While a robot swings a filled bag, the bag must be held down on the fork that carries it. Two bars do this, each lowered by a pair of small air cylinders. Design the bar.

- It presses on a paper or woven bag up to 600 mm long, and must not cut or snag it.
- Cylinder rods: 155 mm to either side of the bar's middle. Each ends in a flanged coupling, 46 x 20 mm, with two M5 screws from above, 16 mm to either side of the rod and in line with the bar.
- The pair presses with 147 N and lifts with 495 N, over 100 mm in about a third of a second.
- Nothing may stand out below the bar.
- 80 a year; dusty air.

The forces are small and the bar is thrown up and down in every cycle, so I want a light, plain strip. It is laser-cut from 10 mm 6061 plate, 540 mm long and 50 mm wide, and weighs about 0.7 kg.

The length covers most of the bag, and the width spreads the push. Corners are rounded to 10 mm so that they don't catch the bag. The laser leaves the edges round the underside square, and can leave a burr on them, which would cut the bag. After cutting, these edges are therefore milled to a 3 mm radius all the way round.

The worst case is a lump under one end. All 147 N then act 115 mm beyond a rod: 147 x 115 / (50 x 10² / 6) = 20 MPa, or 21 MPa with the edges rounded, so the bar stays straight.

The four M5 threads are cut directly into the plate. At 10 mm they are two diameters deep, enough in aluminium, and a 16 mm screw through the 6 mm flange ends flush with the underside. But such a screw may be 0.35 mm too long, and would then stand out, so each head has a 1 mm washer under it; 9 mm of thread still holds. No nut or head touches the bag.

The part in FreeCAD (millimetres):

```python
"""Press bar."""

import FreeCAD as App
import Part
from FreeCAD import Vector


def grid(xs, ys):
    return [(x, y) for x in xs for y in ys]


def both(size):
    return (-size, size)


def shifted(points, by):
    return [(x + by[0], y + by[1]) for x, y in points]


PRESS_AT = (155, 128)
PRESS_BAR = (540, 50, 10)
PRESS_EDGE = 3  # radius round the underside, which meets the bag
COUPLING_SCREWS = grid(both(16), [0])  # M5x16, each on a 1 mm washer, so that none stands out below


def over(z, points):
    """Places on a face that looks up."""
    return [Vector(x, y, z) for x, y in points]


def drill(shape, places, d, depth):
    return shape.cut([Part.makeCylinder(d / 2, depth, p - Vector(0, 0, depth)) for p in places])


length, width, height = PRESS_BAR
bar = Part.makeBox(length, width, height, Vector(-length / 2, -width / 2, -height))
upright = [e for e in bar.Edges if abs(e.CenterOfMass.z + height / 2) < 0.01]
bar = bar.makeFillet(10, upright)
underside = [e for e in bar.Edges if abs(e.CenterOfMass.z + height) < 0.01]
bar = bar.makeFillet(PRESS_EDGE, underside)
bar = drill(bar, over(0, [p for x in both(PRESS_AT[0]) for p in shifted(COUPLING_SCREWS, (x, 0))]), 5, height)

result = bar
Part.show(result)
```
